In a tweezer-like gripper, an air cylinder pushes this piece down between a fixed jaw and the round nose of a lever, which closes the tips.

Positions are from the cylinder rod's axis, level with the nose's centre when open.

- Fixed jaw: hardened steel face 4 mm to the left.
- Lever nose: hardened steel, 5 mm wide, radius 2.5 mm, centre 5 mm to the right.
- Rod: M3, ending 6 mm above the nose's centre. It pushes 10 N over a 5 mm stroke, and its spring pulls back with about 4 N.
- The nose must move out by 1.2 mm within 4 mm of stroke, and be pressed with at least 13 N.
- The piece must never stay jammed.
- Room: 5.5 mm to front and rear, 12 mm above and 12 mm below, stroke included.
- Grease is allowed. Twelve a year.

The slope has to satisfy two demands. A flat wedge presses harder but jams; a steep one lets go but presses less. At 1 in 3 the angle is 18.4°. With greased friction of 0.15, two sliding faces hold up to 2 × 8.5 = 17°, so it slips back. The press on the nose is 10 / (tan 27° + 0.15) = 15 N, and 1.2 mm of nose movement takes about 3.6 mm of stroke.

Phosphor bronze slides well on hardened steel and wears before the jaws do. The piece is milled, 6 mm thick and 13 mm high, so it covers the full width of the 5 mm nose.

Its straight back lies on the fixed jaw, which takes the side load off the rod. The slope runs from 2 mm below the datum to 7 mm above, beyond the contact at both ends of the stroke. An M3 thread from the top takes the rod.

The part in build123d (millimetres):

```python
"""Wedge. Its origin is level with the nose. Its back slides on the fixed jaw, so the rod takes no side load; both faces have a film of vacuum grease."""

import math
from build123d import *

UP, DOWN, RIGHT, LEFT, REAR, FRONT = (Vector(v) for v in ((0, 0, 1), (0, 0, -1), (1, 0, 0), (-1, 0, 0), (0, 1, 0), (0, -1, 0)))
CUT = Mode.SUBTRACT


def span(size, middle=0):
    return middle - size / 2, middle + size / 2


PITCH = {2: 0.4, 2.5: 0.45, 3: 0.5, 4: 0.7, 5: 0.8, 6: 1, 8: 1.25, 10: 1.5, 12: 1.75, 16: 2}
NOSE = (5, 65)
NOSE_R = 2.5
JAW_FLANK = 4
WEDGE_T = 6
WEDGE_SLOPE = 1 / 3


def outline(plane, corners):
    """A polygon; a third number rounds that corner."""
    with BuildSketch(plane) as sketch:
        Polygon(*[corner[:2] for corner in corners], align=None)
        for u, v, radius in (corner for corner in corners if len(corner) == 3):
            fillet(sketch.vertices().sort_by_distance((u, v, 0))[0], radius)
    return sketch.sketch


def prism(plane, corners, bounds, mode=Mode.ADD):
    low, high = sorted(bounds)
    extrude(outline(plane.offset(low), corners), high - low, dir=plane.z_dir, mode=mode)


def facing(point, way):
    return Plane(point, z_dir=way).location


def boss(points, way, d, length, mode=Mode.ADD):
    with Locations(*[facing(point, way) for point in points]):
        Cylinder(d / 2, length, align=(Align.CENTER, Align.CENTER, Align.MIN), mode=mode)


def drill(points, way, d, depth):
    """Holes into a face that looks along way."""
    boss(points, -Vector(way), d, depth, CUT)


def tap(points, way, d, depth):
    """Blind threads; the tap drill runs on by three pitches."""
    drill(points, way, d - PITCH[d], depth + 3 * PITCH[d])
    drill(points, way, d, depth)


waist = NOSE[0] - NOSE_R * math.hypot(1, WEDGE_SLOPE)
with BuildPart() as wedge:
    prism(Plane.XZ, [(-JAW_FLANK, -2), (waist - 2 * WEDGE_SLOPE, -2), (waist + 7 * WEDGE_SLOPE, 7), (waist + 7 * WEDGE_SLOPE, 11),
                     (-JAW_FLANK, 11)], span(WEDGE_T))
    tap([(0, 0, 11)], UP, 3, 6)

result = wedge.part
```
